Inside a hand-brace drill chuck, three jaws at 120 degrees need a seat that takes their thrust, 2,800 N in all, and turns with them in a greased cup of 19 mm bore and 12 mm depth, wasting little of the 5 N m that the hand puts in. Measured up from the cup's floor, the jaws' heels stand at 5 mm and slide 3.85 mm outward; their tangs are 4.9 mm thick up to 19 mm, and each heel has ears 1.8 mm high and 6.9 mm wide that reach 4 mm from the axis when shut, where the jaws must lift out, though they must be held down when spread. An 8 mm drill shank reaches down to heel level, and a surrounding cone, 22.5 mm across at 12.4 mm, narrows by 20 degrees a side; the yearly need is 20,000.

Friction under the thrust decides the foot. A flat pivot 6 mm across has a mean friction radius of 2 mm, so it costs 2,800 × 0.1 × 2 mm = 0.56 N m; a full-width base would cost three times that. The pressure is 100 N/mm², and I use 16MnCr5, case hardened, phosphated and oiled.

It is turned from bar to 18.9 mm, with 0.1 mm of play in the cup. The top tapers at 20 degrees to 16.5 mm, because a straight top would foul the cone.

Three radial slots, 5 mm wide and 14 mm deep, guide the tangs with 0.1 mm of play. Their lowest 2 mm is widened to 8 mm, so the ears pass under lips with 0.2 mm to spare. Each slot is open at its outer end and is milled in two levels. The 8.5 mm centre hole takes the shank and also lets the ears rise when the jaws are shut. Below the slots a 4 mm floor carries the heels.

The model, in CadQuery:

```python
"""Pusher."""

from math import radians, tan
import cadquery as cq

CONE_ANGLE = 20
CUP_D = 19
CUP_PLAY = 0.1
PIVOT_D, PIVOT_H, FLOOR_T, PUSHER_TIP_D = 6, 1, 4, 16.5
SLOT_W = 5
SLOT_L = 14
TEE_W = 8
TEE_H = 2
SHANK_HOLE_D = 8.5
JAWS = 3
SLOPE = tan(radians(CONE_ANGLE))
PUSHER_D, PUSHER_L = CUP_D - CUP_PLAY, PIVOT_H + FLOOR_T + SLOT_L
TAPER_FROM = PUSHER_L - (PUSHER_D - PUSHER_TIP_D) / 2 / SLOPE
UPRIGHT = (True, True, False)

floor = PUSHER_L - SLOT_L

# Flat pivot, journal and taper, with the shank's hole
pusher = (
    cq.Workplane("XZ")
    .polyline([(0, 0), (PIVOT_D / 2, 0), (PUSHER_D / 2, PIVOT_H), (PUSHER_D / 2, TAPER_FROM),
               (PUSHER_TIP_D / 2, PUSHER_L), (SHANK_HOLE_D / 2, PUSHER_L), (SHANK_HOLE_D / 2, floor), (0, floor)])
    .close()
    .revolve(360, (0, 0, 0), (0, 1, 0))
)

# Radial T-slots that guide the jaws; their floor carries the heels
jaws = cq.Workplane("XY", origin=(0, 0, floor)).polarArray(CUP_D / 2, 0, 360, JAWS)
pusher = (
    pusher
    .cut(jaws.box(CUP_D, SLOT_W, SLOT_L, centered=UPRIGHT))
    .cut(jaws.box(CUP_D, TEE_W, TEE_H, centered=UPRIGHT))
)

result = pusher
```
